Floor of the electronics bay in a camera quadcopter of under 250 g. It carries the video unit and ties the nose guard to the rear posts.

Positions are x from the centreline and y rearward:

- The nose guard's two feet sit on it from y = -57 to -43.5, each with an M3 thread at (±12.35, -46.5).
- Two posts, 4.5 mm across, stand at (±11, 33.5), with M3 threads.
- The video unit is 33.5 mm square with M2 holes on a 25.5 mm square. It is centred at y = 13.5 and must clear the posts. Smaller units should be able to sit up to 1.5 mm further back.
- About 50 N of a nose crash passes rearward through the plate.
- The aircraft lands on it, on grass and grit.

Production is 500 a year. The plate comes off for access to the electronics, and every gram counts.

About 50 N from a crash is little for carbon: at the narrowest, across the nose window and the guard's screw holes, some 14 mm of 2 mm sheet is left, and it makes about 2 MPa. So 2 mm T700 sheet is ample for strength, and the shape can go after mass. It is routed, since 500 a year pays for no tooling.

The plate is wide where something stands on it and narrow between. The nose spreads under the guard's feet, the waist draws in to 21 mm, and the floor widens to 30.6 mm for the video unit, which overhangs by 1.45 mm a side. A triangular window in the nose and four slanted ones in the floor remove more.

The video unit's four holes are slots, 2.2 mm wide with 1.5 mm of travel. In the forward position a 33.5 mm unit clears the posts by 1 mm. Four plain 3.2 mm holes take the M3 screws from below, so four screws free the plate.

The part in CadQuery (millimetres):

```python
"""Bottom plate."""

import math

import cadquery as cq

PLATE_T = 2.0
M3_CLEAR = 3.2
M2_CLEAR = 2.2
POST = (11.0, 33.5)
BOARD_PITCH = 25.5                     # M2 square of flight controllers and video units
VIDEO_Y, VIDEO_SLIDE = 13.5, 1.5       # a 33.5 mm unit clears the standoffs by 1 mm, and a smaller one can slide back
CAGE_GAP, CAGE_T = 20.0, 4.7           # gap between the nose guard's feet, and a foot's width
LUG = (CAGE_GAP / 2 + CAGE_T / 2, -46.5)
CAGE_EAR_X = 16.3
CHEVRON_X, CHEVRON_PITCH = (2.7, 9.2), 16.0
WAIST_X, FLOOR_X = 10.5, 15.3


def both_sides(half):
    """The corners of a whole outline from those of its left half."""
    return half + [(-x, y, r) for x, y, r in reversed(half) if x]


def pair(*spots):
    return [(side * x, y) for x, y, *_ in spots for side in (1, -1)]


def board_holes(y):
    return pair((BOARD_PITCH / 2, y - BOARD_PITCH / 2), (BOARD_PITCH / 2, y + BOARD_PITCH / 2))


def rounded(corners):
    """A closed outline from corners (x, y, radius)."""
    outline = cq.Workplane("XY")
    points = [cq.Vector(x, y, 0) for x, y, _ in corners]
    for i, (_, _, r) in enumerate(corners):
        corner = points[i]
        back = (points[i - 1] - corner).normalized()
        ahead = (points[(i + 1) % len(points)] - corner).normalized()
        half_angle = back.getAngle(ahead) / 2
        start = corner + back * (r / math.tan(half_angle))
        middle = corner + (back + ahead).normalized() * (r / math.sin(half_angle) - r)
        end = corner + ahead * (r / math.tan(half_angle))
        outline = outline.lineTo(start.x, start.y) if i else outline.moveTo(start.x, start.y)
        outline = outline.threePointArc((middle.x, middle.y), (end.x, end.y))
    return outline.close()


CHEVRON = [(CHEVRON_X[0], -0.5, 1.5), (CHEVRON_X[1], 6, 2), (CHEVRON_X[1], 13.5, 1.3), (CHEVRON_X[0], 7, 2)]
CHEVRONS = [[(side * x, y + row * CHEVRON_PITCH, r) for x, y, r in CHEVRON] for row in (0, 1) for side in (1, -1)]
BOTTOM_OUTLINE = both_sides([
    (0, -57.5, 60), (14.5, -58, 3), (CAGE_EAR_X, -45, 5),                                                         # nose, under the cage
    (WAIST_X, -35, 12), (WAIST_X, -10.5, 15),                                                                     # waist
    (FLOOR_X, -2.5, 6), (FLOOR_X, 37.5, 3.5), (0, 36.5, 40)])                                                     # floor of the video unit
NOSE_WINDOW = both_sides([(0, -29.5, 2), (8, -52, 2)])

plate = rounded(BOTTOM_OUTLINE).extrude(PLATE_T)
for window in (NOSE_WINDOW, *CHEVRONS):
    plate = plate.cut(rounded(window).extrude(PLATE_T))

slots = (
    cq.Workplane("XY")
    .pushPoints(board_holes(VIDEO_Y + VIDEO_SLIDE / 2))
    .slot2D(VIDEO_SLIDE + M2_CLEAR, M2_CLEAR, 90)
    .extrude(PLATE_T)
)
holes = cq.Workplane("XY").pushPoints(pair(LUG, POST)).circle(M3_CLEAR / 2).extrude(PLATE_T)

result = plate.cut(slots).cut(holes)
```
